To keep a car's air-conditioning accumulator from buzzing a thin body panel, a soft mount sits between its bracket and the bolt. The bracket has a 21 mm hole in 2.66 mm sheet; through it, on the same axis, goes a steel sleeve 16.4 mm outside and 12.7 mm long under a 24 mm flange, which it meets in a 2.5 mm radius, and the bolt draws flange and panel together until the sleeve bears. A 10 g knock on the 0.85 kg unit gives about 83 N here, at -30 to 100 °C with road salt and ozone; it is pushed in by hand, 50,000 times a year.

EPDM stands the heat, cold, salt and ozone. Compression moulding makes it in one piece, with a mould that parts through the axis and a pin for the bore.

A groove 21 mm across and 2.66 mm wide fits the bracket's hole and sheet. On one side a 33 mm collar gives the flange a broad bed. On the other, a 26 mm barb with a tapered nose squeezes through the hole and holds by its square back.

Rubber stands 6 mm proud on each side, 14.66 mm in all. That is 2 mm more than the sleeve's length, so tightening preloads the rubber by 14 % and then stops. The bore is 0.8 mm under the sleeve and grips it until the bolt is in. Sideways, 83 N on 21 × 2.66 mm is 1.5 MPa. The outer edges are rounded.

The part in OpenSCAD (millimetres):

```openscad
// Grommet.

$fn = 96;

SHEET = 2.66;
GROMMET_D = 33;
GROMMET_LIP = 6;
GROMMET_ROUND = 4;
GROMMET_HOLE = 21;
GROMMET_BARB = 26;
SLEEVE_BORE = 14;
SLEEVE_T = 1.21;
SLEEVE_R = 2.5;
SLEEVE_GRIP = 0.8;  // the rubber's bore is so much under the sleeve

function xy(c) = [c[0], c[1]];
function unit(v) = v / norm(v);

// The arc that rounds corner p, between its neighbours a and b.
function arc(a, p, b, radius) =
    let (
        u = unit(a - p),
        v = unit(b - p),
        half = acos(u * v) / 2,
        centre = p + unit(u + v) * radius / sin(half),
        start = p + u * radius / tan(half) - centre,
        from = atan2(start[1], start[0]),
        turn = 180 - 2 * half,
        sweep = cross(u, v) < 0 ? turn : -turn,
        steps = ceil($fn * turn / 360)
    )
    [for (i = [0:steps])
        centre + radius * [cos(from + sweep * i / steps), sin(from + sweep * i / steps)]];

// Rounds each corner (x, y, radius) of an outline.
function round_corners(corners) =
    let (n = len(corners))
    [for (i = [0:n - 1])
        let (c = corners[i])
        each len(c) == 3
            ? arc(xy(corners[(i + n - 1) % n]), xy(c), xy(corners[(i + 1) % n]), c[2])
            : [c]];

// The solid of revolution of an outline of corners (r, z) or (r, z, radius).
module revolved(corners) {
    rotate_extrude()
        polygon(round_corners(corners));
}

bore = SLEEVE_BORE / 2 + SLEEVE_T - SLEEVE_GRIP / 2;
r = GROMMET_D / 2;
low = -GROMMET_LIP;
high = SHEET + GROMMET_LIP;
corners = [
    [bore, low],
    [GROMMET_HOLE / 2, low, 1],
    [GROMMET_BARB / 2, -1.5, 1],
    [GROMMET_BARB / 2, 0],
    [GROMMET_HOLE / 2, 0],
    [GROMMET_HOLE / 2, SHEET],
    [r, SHEET, 1],
    [r, high, GROMMET_ROUND],
    [bore, high, SLEEVE_R]
];

revolved(corners);
```
